On the roof of a machine's control cabinet, 1.5 mm sheet steel, sit a reset button 8 mm high and a selector, and people or sheets that brush along the cabinet's outer edge must not press the reset by accident. Along the roof from its middle, the selector is at -95 mm, the reset at 60 and an emergency stop with a 40 mm head at -200, which has to stay free to reach; all three stand 95 mm in from the outer edge. The cabinet is 630 long and its door closes just outside that edge, in a dusty workshop; 60 are needed a year.

A rail along the outer edge is enough: an arm or a sheet that slides in over that edge meets it before the reset. I take a square tube of 20 x 20 x 1.5 in S235, which stands 12 mm higher than the reset. Its wall is the same as the roof's, so the two weld together without burning through.

It is 465 long, from -175 to 290. That runs past selector and reset, and ends 5 mm short of the emergency stop's head, so a hand can strike the stop from the front without hitting the rail. The outer side lies flush with the cabinet's edge, clear of the door.

The tube is sawn to length. Its open ends are at hand height, so their edges are broken by 0.3 inside and out before painting.

The model, in build123d:

```python
"""Button guard. x runs along the roof from its middle, y up from the roof, z toward the outer edge from the tube's middle."""

from math import radians, sin, tan
from build123d import *

CUT = Mode.SUBTRACT
THIN_EDGE_SHARE = 0.2
GUARD_U, GUARD_W, GUARD_WALL = (-175, 290), 20, 1.5


def about(size, middle=0):
    return middle - size / 2, middle + size / 2


def outline(points):
    """A face from corners (u, v) or (u, v, radius)."""
    spots, ends, edges = [Vector(*p[:2]) for p in points], [], []
    for k, (point, spot) in enumerate(zip(points, spots)):
        radius = point[2] if len(point) > 2 else 0
        back, on = (spots[k - 1] - spot).normalized(), (spots[(k + 1) % len(spots)] - spot).normalized()
        half = radians(back.get_angle(on)) / 2
        ends.append((spot + back * radius / tan(half), spot + on * radius / tan(half)))
        if radius:
            edges.append(Edge.make_three_point_arc(ends[k][0], spot + (back + on).normalized() * (radius / sin(half) - radius), ends[k][1]))
    edges += [Edge.make_line(ends[k - 1][1], ends[k][0]) for k in range(len(ends))]
    return Face(Wire(edges))


def oblong(x, y, radius):
    return outline([(x[0], y[0], radius), (x[1], y[0], radius), (x[1], y[1], radius), (x[0], y[1], radius)])


def along_x(section, span, mode=Mode.ADD, place=Location()):
    """Extrudes a section drawn in (y, z)."""
    plane = Plane(place * Plane.YZ.offset(min(span)).location)
    extrude(plane * section, abs(span[1] - span[0]), dir=plane.z_dir, mode=mode)


def button_guard_blank():
    with BuildPart() as rail:
        along_x(oblong((0, GUARD_W), about(GUARD_W), 2 * GUARD_WALL), GUARD_U)
        along_x(oblong((GUARD_WALL, GUARD_W - GUARD_WALL), about(GUARD_W - 2 * GUARD_WALL), GUARD_WALL), GUARD_U, CUT)
    return rail.part


with BuildPart() as rail:
    add(button_guard_blank())
    chamfer(rail.faces().filter_by(Axis.X).edges(), THIN_EDGE_SHARE * GUARD_WALL)

result = rail.part
```
